The base closes a robot vacuum's left wheel bracket and stops its swinging arm. Datum: hinge axis; x inboard, y toward the wheel, z toward the floor; mm.

- Bracket: rim z −36; screw posts at x 3.6 and 20, y −0.3, spigots 4.4 × 1.6.
- Chassis: face z −48, M3 screw at (−15.5, 89).
- Arm dropped: keel (x −7.5 to 18.2) strikes at y 22, from z −33 up, with 250 N, sweeping to z −39.4.
- Arm tucked: gear case rests at x −10, y 50 to 61, z −33.3, with 72 N.
- Fin sweeps x 7 to 10.6, y above 14.3, through the floor.
- Spring finger sweeps x −17 to −14, y −6 to 18, to z −43.3.
- Spring eye: (−15.5, 82.3, −40), 14.7 N.
- Switch 12.8 × 6.5 × 5.8: 2 mm holes at x 18.35 and 24.85, y 27.97; mid-height z −31.4. Its lever's tip switches 6.39 from the holes' line, and may be pressed to 5.83 at most.
- Sockets: 5.4 × 14.6 at (33, 18.7); 5.4 × 6.6 at (24.9, 14.7); panel 1.6.
- 200,000 yearly.

The 250 N strike decides this part. It is moulded in PA6-GF30, which is stiff and also bears the spring's steady pull.

The body is a tray with 2 mm walls and floor, running on as a narrow rail to the far chassis screw. A slot lets the fin through. The drop stop is 3.5 mm wide with a buttress behind it. In front, a rib and a stay slope up to z −34.3, just under the keel's tip, so only 3.8 mm of the stop stands free above them. The stay runs beside the keel's path to the pillar at x 20 and leads the blow into that screw. Other floor ribs end at z −40.2, under the sweep.

The switch stands on a plinth of the same moulding, with a peg, a screw hole and a fence, so stop and switch keep their distance. A shaped pad on the rail's inner wall takes the gear case. The spring's post has a barb to keep the eye on. Screw wells, plinth and socket recess are cored from below.

The part in CadQuery (millimetres):

```python
"""Left base."""

import math
import cadquery as cq


def polar(centre, radius, angle):
    return centre[0] + radius * math.cos(math.radians(angle)), centre[1] + radius * math.sin(math.radians(angle))


def bearing(a, b):
    return math.degrees(math.atan2(b[1] - a[1], b[0] - a[0]))


def on_arm(u, v):
    """The point u from the motor toward the wheel and v above that line."""
    return polar(polar(MOTOR, u, ARM_SLOPE), v, ARM_SLOPE + 90)


HINGE_HEIGHT = 48
DRAFT, INSIDE_R = 0.6, 0.6
SLIP = 0.12  # play of a moulded hole on its pin, more than the 0.1 that it strays
MOTOR = (20.2, -8.3)
ARM_SLOPE, ARM_SPAN = 27, 52
WHEEL = on_arm(ARM_SPAN, 0)
SWING = 25  # 30 mm at the wheel
MESHES = [(0.5, 12, 38), (0.5, 14, 36), (0.6, 13, 39), (0.7, 14, 33)]  # module, pinion's teeth, wheel's teeth
CENTRES = [m * (pinion + wheel) / 2 for m, pinion, wheel in MESHES]
GEAR_1 = polar(MOTOR, CENTRES[0], ARM_SLOPE - 25)
WAY, BOARD_WAYS, SWITCH_WAYS = 2, 6, 2  # JST PH pitch and pole counts
WALL = 1.4
HOUSING_R = 15
NOSE_R = 14.2
HOUSING_Z = 8.2
SEAM_Z = -11.7
CREASE, HUMP = (*on_arm(14.5, 14), -2), (*on_arm(25, 8), 8)
CASE_SCREWS = [(on_arm(u, v), ARM_SLOPE + way) for u, v, way in ((0, -11.2, -90), (23.7, -14.3, -90), (48.7, -15.4, -90), (31.2, 11.3, 90), (4.7, 10.5, 70))]
CASE = [(*MOTOR, HOUSING_R), (*GEAR_1, 12.2), (*CASE_SCREWS[2][0], 3.8), (*WHEEL, NOSE_R), HUMP, CREASE]
TAPPING_CLEAR = 2.6
TAPPING_WELL = 4.7
KEEL_Y = (19.7, 22)
KEEL_END = -33.3
KEEL_Z = (-7.5, 18.2)
HOOK_Z = -17
HOOK_W = 3
HOOK_BARB = 1.6
FRONT = -4.3
RIM = -36
BAY_WALL = 2.9
LUG_HEEL = (-8.3, FRONT)
EAR_R = 2.9
EAR_HOLE = 3.4
FEET = (3.6, 20)
FOOT_AT = -0.3
FOOT_SPIGOT = (4.4, 1.6)
ARM_ROOM = 0.8
BASE_WALL, BASE_RIM = 2, -39.5
BASE_FLOOR = BASE_WALL - HINGE_HEIGHT
TRAY, FIN_SLOT = (39.5, 31.5), (5.3, 11.1, 13)  # far corner; the slot's two sides and its end
RAIL_X, RAIL_START, RAIL_END, RAIL_EAR = (-22.3, -8.7), 20, 93, 89
RAIL_EAR_TOP = BASE_RIM + 0.6  # the screw's head seats clear of the walls
BASE_PLAN = [(-9.5, FRONT + 0.2), (TRAY[0], FRONT + 0.2), TRAY, (FIN_SLOT[1], TRAY[1]), FIN_SLOT[1:], (FIN_SLOT[0], FIN_SLOT[2]), (FIN_SLOT[0], 29), (RAIL_X[1], 34), (RAIL_X[1], RAIL_END), (RAIL_X[0], RAIL_END), (RAIL_X[0], RAIL_START)]
BASE_RIBS = [((-9, 37.8), (7.4, 8.6)), ((-9, 4.3), (21.6, 22.8)), ((3.4, 5.1), (2.3, 13)), ((11.3, 13.7), (FRONT + 2, 24))]  # from and to, across and along
BASE_RIB_TOP = -40.2
STAY = ((KEEL_Z[1] + ARM_ROOM, 20.9), (FOOT_AT, 24))  # beside the keel's path; as high as its pillar, so that the drop stop's blow goes into the screw's seat
PILLAR_R, FOOT_SCREW_Z = 3.3, -39.1
DROP_STOP_X, DROP_STOP_TOP = (11.4, 14.9), -30.5
TUCK_STOP_Y = (50, 61)
POST_AT, POST_W, SPRING_Z = 80, 3, -40
SPRING_X = HOOK_Z + HOOK_W / 2
SWITCH, SWITCH_HOLES, SWITCH_FOOT = (12.8, 6.5, 5.8), (6.5, 2), 1.5
SWITCH_AT = (21.6, KEEL_Y[1] + 5.97, -31.4)  # on the keel's drafted face the lever's tip ends about midway between its switching point, 6.39 from the holes, and its pressed limit, 5.83; stop and switch stand on one moulding and meet that one face
SWITCH_PEG, SWITCH_SCREW_AT = [(SWITCH_AT[0] + way * SWITCH_HOLES[0] / 2, SWITCH_AT[1]) for way in (-1, 1)]
SWITCH_PILOT = (1.3, 5)
TERMINAL = (0.5, 3.5, 1.2)
SOCKETS = {BOARD_WAYS: (33, 18.7), SWITCH_WAYS: (24.9, 14.7)}  # the motor's and the switch's, by their poles
SOCKET_W = 5.4
SOCKET_ENDS = 2.6
SOCKET_PLATE = (-45.6, -44)


def lean(height, angle=DRAFT):
    """How far a drafted wall leans over a height."""
    return abs(height) * math.tan(math.radians(angle))


def loop(corners, z):
    """A closed wire at z through corners of one point, or of three points on an arc."""
    edges = []
    for corner, following in zip(corners, corners[1:] + corners[:1]):
        if len(corner) == 3:
            edges.append(cq.Edge.makeThreePointArc(*[cq.Vector(x, y, z) for x, y in corner]))
        edges.append(cq.Edge.makeLine(cq.Vector(*corner[-1], z), cq.Vector(*following[0], z)))
    return cq.Wire.assembleEdges(edges)


def belt(rounds, z, inset=0.0):
    """The outline that runs anticlockwise round circles (x, y, radius); a negative radius is a hollow."""
    rounds = [((x, y), r - inset) for x, y, r in rounds]
    pairs = list(zip(rounds, rounds[1:] + rounds[:1]))
    ways = [bearing(a, b) - math.degrees(math.asin((rb - ra) / math.dist(a, b))) for (a, ra), (b, rb) in pairs]
    corners = []
    for k, (a, ra) in enumerate(rounds):
        turn = (ways[k] - ways[k - 1]) % 360 - (360 if ra < 0 else 0)
        corners.append([polar(a, ra, ways[k - 1] - 90 + turn * f) for f in (0, 0.5, 1)])
    return loop(corners, z)


def shape(points, radii, z, inset=0.0):
    """The outline of an anticlockwise polygon; radii rounds corners by their numbers, before the inset."""
    corners = []
    for k, point in enumerate(points):
        way, onward = bearing(points[k - 1], point), bearing(point, points[(k + 1) % len(points)])
        half = ((onward - way + 180) % 360 - 180) / 2
        stretch = 1 / math.cos(math.radians(half))
        tip = polar(point, inset * stretch, way + half + 90)
        radius = radii.get(k, 0) - math.copysign(inset, half)
        if k in radii and radius > 1e-6:
            reach = radius * math.tan(math.radians(abs(half)))
            middle = polar(tip, radius * (stretch - 1), way + half + math.copysign(90, half))
            corners.append([polar(tip, -reach, way), middle, polar(tip, reach, onward)])
        else:
            corners.append([tip])
    return loop(corners, z)


def drafted_belt(rounds, z0, z1):
    return cq.Solid.makeLoft([belt(rounds, z0), belt(rounds, z1, lean(z1 - z0))], True)


def tie(centre, radius, way, reach, z0, z1):
    """A boss that runs on into the wall beside it."""
    return drafted_belt([(*centre, radius), (*polar(centre, reach, way), radius)], z0, z1)


def block(xs, ys, z0, z1, true_at=None, angle=DRAFT):
    """A block that narrows from z0 toward z1. It has its given size at z0, or at true_at."""
    grow = 0 if true_at is None else 2 * lean(true_at - z0, angle)
    return (
        cq.Workplane("XY", origin=(sum(xs) / 2, sum(ys) / 2, z0))
        .rect(xs[1] - xs[0] + grow, ys[1] - ys[0] + grow)
        .extrude(z1 - z0, taper=angle)
    )


def stud(centre, radius, z0, z1):
    """A round body that narrows from its radius at z0 toward z1."""
    return cq.Solid.makeCone(radius, radius - lean(z1 - z0), abs(z1 - z0), cq.Vector(*centre, z0), cq.Vector(0, 0, math.copysign(1, z1 - z0)))


def cored(centre, d, z0, z1):
    """A moulded hole that narrows from its mouth at z0 to d at z1."""
    return stud(centre, d / 2 + lean(z1 - z0), z0, z1)


def round_socket(poles, margin):
    """The two sides and two ends of a socket in the base, with a margin all round."""
    (x, y), w, length = SOCKETS[poles], SOCKET_W / 2 + margin, (poles * WAY + SOCKET_ENDS) / 2 + margin
    return (x - w, x + w), (y - length, y + length)


def nearest(body, points):
    """The edge of the body that is nearest to each point."""
    edges = body.edges().vals()
    return body.newObject([min(edges, key=lambda edge: edge.distance(cq.Vertex.makeVertex(*at))) for at in points])


def base_pockets():
    """What is cored out from below: screw wells, the switch's plinth, the sockets' recess and the window under the post's barb."""
    (sx, sy, sz), bottom = SWITCH_AT, -HINGE_HEIGHT
    wells = [cored((x, FOOT_AT), TAPPING_WELL, bottom, FOOT_SCREW_Z) for x in FEET]
    plinth = block((sx - 7.4, sx + 4.6), (sy - 2.6, TRAY[1] - 2.1), bottom, sz - SWITCH[2] / 2 - WALL)
    plinth = plinth.cut(tie(SWITCH_SCREW_AT, 1.9, 0, 3, sz, sz - SWITCH[2] / 2 - SWITCH_PILOT[1] - 1))
    recess = [block(*round_socket(poles, margin), bottom, SOCKET_PLATE[0]) for poles, margin in ((BOARD_WAYS, 1.5), (SWITCH_WAYS, 1.6))]
    window = block((SPRING_X - 2, SPRING_X + 2), (POST_AT + POST_W / 2 - 0.2, POST_AT + 4), bottom, SPRING_Z + 1, angle=1)
    return [*wells, plinth, *recess, window]


def make_left_base():
    (sx, sy, sz), bottom = SWITCH_AT, -HINGE_HEIGHT
    radii = {k: 2 for k in (0, 1, 2, 3, 6, 7, 8, 9, 10)}
    base = cq.Workplane(obj=cq.Solid.makeLoft([shape(BASE_PLAN, radii, bottom), shape(BASE_PLAN, radii, BASE_RIM, lean(BASE_RIM - bottom))], True))
    mouth = BASE_RIM + 1
    hollow = cq.Solid.makeLoft([shape(BASE_PLAN, radii, mouth, BASE_WALL), shape(BASE_PLAN, radii, BASE_FLOOR, BASE_WALL + lean(mouth - BASE_FLOOR))], True)
    base = base.cut(cq.Workplane(obj=hollow).faces("<Z").edges().fillet(INSIDE_R))
    base = base.cut(block((-25, -7), (FRONT + BASE_WALL + 0.2, RAIL_START + 1), mouth, BASE_FLOOR))  # room for the arm's hook and the spring
    base = base.union(block((LUG_HEEL[0] + 0.5, TRAY[0] - 2.2), (FRONT + 0.4, FRONT + BAY_WALL), BASE_FLOOR, RIM))  # meets the bracket's front wall
    for x in FEET:
        base = base.union(stud((x, FOOT_AT), PILLAR_R, BASE_FLOOR, RIM))
    base = base.union(block(*STAY, BASE_FLOOR, RIM))
    roots = [(x, sum(STAY[1]) / 2) for x in STAY[0]] + [(x, FRONT + BAY_WALL) for x in (FEET[0] - 2 * PILLAR_R, sum(FEET) / 2)] + [(FEET[0], FOOT_AT + PILLAR_R)]
    roots += [(FEET[1] + way * PILLAR_R, FOOT_AT) for way in (-1, 1)]
    uprights = [(x, FOOT_AT + PILLAR_R) for x in STAY[0]] + [(FEET[1] - PILLAR_R, FRONT + BAY_WALL)]
    base = nearest(base, [(*at, BASE_FLOOR) for at in roots] + [(*at, (BASE_FLOOR + RIM) / 2) for at in uprights]).fillet(INSIDE_R)
    for rib in BASE_RIBS:
        base = base.union(block(*rib, BASE_FLOOR, BASE_RIB_TOP))

    # dropped, the keel meets a buttressed stop beside the switch
    base = base.union(block(DROP_STOP_X, (KEEL_Y[1] - 0.05, KEEL_Y[1] + 2.6), BASE_FLOOR, DROP_STOP_TOP, true_at=KEEL_END))
    base = base.union(block((DROP_STOP_X[0] - 0.05, DROP_STOP_X[0] + 2.4), (KEEL_Y[1] + 1, TRAY[1] - 1.5), BASE_FLOOR, DROP_STOP_TOP))
    brace = [(FIN_SLOT[2], BASE_FLOOR), (KEEL_Y[1] + 2, BASE_FLOOR), (KEEL_Y[1] + 2, KEEL_END - 1), (KEEL_Y[1], KEEL_END - 1), (FIN_SLOT[2], BASE_RIB_TOP)]
    for xs, _ in (BASE_RIBS[3], STAY):  # a rib and the stay rise to the stop, and carry the blow to the screws
        web = cq.Workplane("YZ", origin=(xs[0], 0, 0)).polyline(brace).close().extrude(xs[1] - xs[0])
        base = base.union(web.intersect(block(xs, (0, TRAY[1]), BASE_FLOOR, KEEL_END)))

    # tucked in, the gear case lies on the rail's inner wall, a little short of the wheel's axle
    tucked = cq.Location(cq.Plane.named("YZ")) * cq.Location(cq.Vector(0, 0, 0), cq.Vector(0, 0, 1), -SWING)
    case = drafted_belt(CASE, HOUSING_Z, SEAM_Z).moved(tucked)
    base = base.union(block((RAIL_X[1] - BASE_WALL + 0.05, RAIL_X[1] - 0.15), TUCK_STOP_Y, BASE_RIM, KEEL_END + 1).cut(case))

    # plinth, peg and pilot hole for the drop switch; a fence behind it sets its place
    seat = sz - SWITCH[2] / 2
    base = base.union(block((DROP_STOP_X[0] + 2, sx + 6.5), (sy - 4.4, TRAY[1] - 0.3), BASE_FLOOR, seat))
    base = base.union(block((sx - 6, sx + 6), (sy + SWITCH_FOOT, TRAY[1] - 0.5), seat, sz - TERMINAL[2] / 2 - 0.6))
    peg = cq.Workplane(obj=stud(SWITCH_PEG, (SWITCH_HOLES[1] - SLIP) / 2, seat, sz + 2))
    base = base.union(peg.faces(">Z").edges().chamfer(0.3))
    base = base.cut(cored(SWITCH_SCREW_AT, SWITCH_PILOT[0], seat, seat - SWITCH_PILOT[1]))

    # plate and windows for the two sockets
    for poles in SOCKETS:
        base = base.union(block(*round_socket(poles, 3), BASE_FLOOR, SOCKET_PLATE[1]))
    for poles in SOCKETS:
        base = base.cut(block(*round_socket(poles, 0.1), *SOCKET_PLATE, angle=0))

    # post for the spring's eye, with a barb
    post = (SPRING_X - POST_W / 2, SPRING_X + POST_W / 2), (POST_AT - POST_W / 2, POST_AT + POST_W / 2)
    base = base.union(block(*post, BASE_FLOOR, SPRING_Z + 3, true_at=SPRING_Z))
    base = base.union(block((SPRING_X - 1.3, SPRING_X + 1.3), (POST_AT, POST_AT + POST_W / 2 + HOOK_BARB), SPRING_Z + 1, SPRING_Z + 3, angle=0))
    base = base.union(block((RAIL_X[0] + 1, RAIL_X[1] - 1), (POST_AT - 1, POST_AT + 0.6), BASE_FLOOR, SPRING_Z - 2.5, angle=0))

    # third fixing, for a 3 mm chassis screw
    base = base.union(tie((SPRING_X, RAIL_EAR), EAR_R + 0.4, 90, 0.4, BASE_FLOOR, RAIL_EAR_TOP))
    base = base.cut(cored((SPRING_X, RAIL_EAR), EAR_HOLE - 0.1, RAIL_EAR_TOP, bottom))
    for pocket in base_pockets():
        base = base.cut(pocket)
    return (
        base.copyWorkplane(cq.Workplane("XY", origin=(0, 0, RIM)))
        .pushPoints([(x, FOOT_AT) for x in FEET])
        .cboreHole(TAPPING_CLEAR, FOOT_SPIGOT[0] + SLIP, FOOT_SPIGOT[1], RIM - FOOT_SCREW_Z)
    )


result = make_left_base()
```
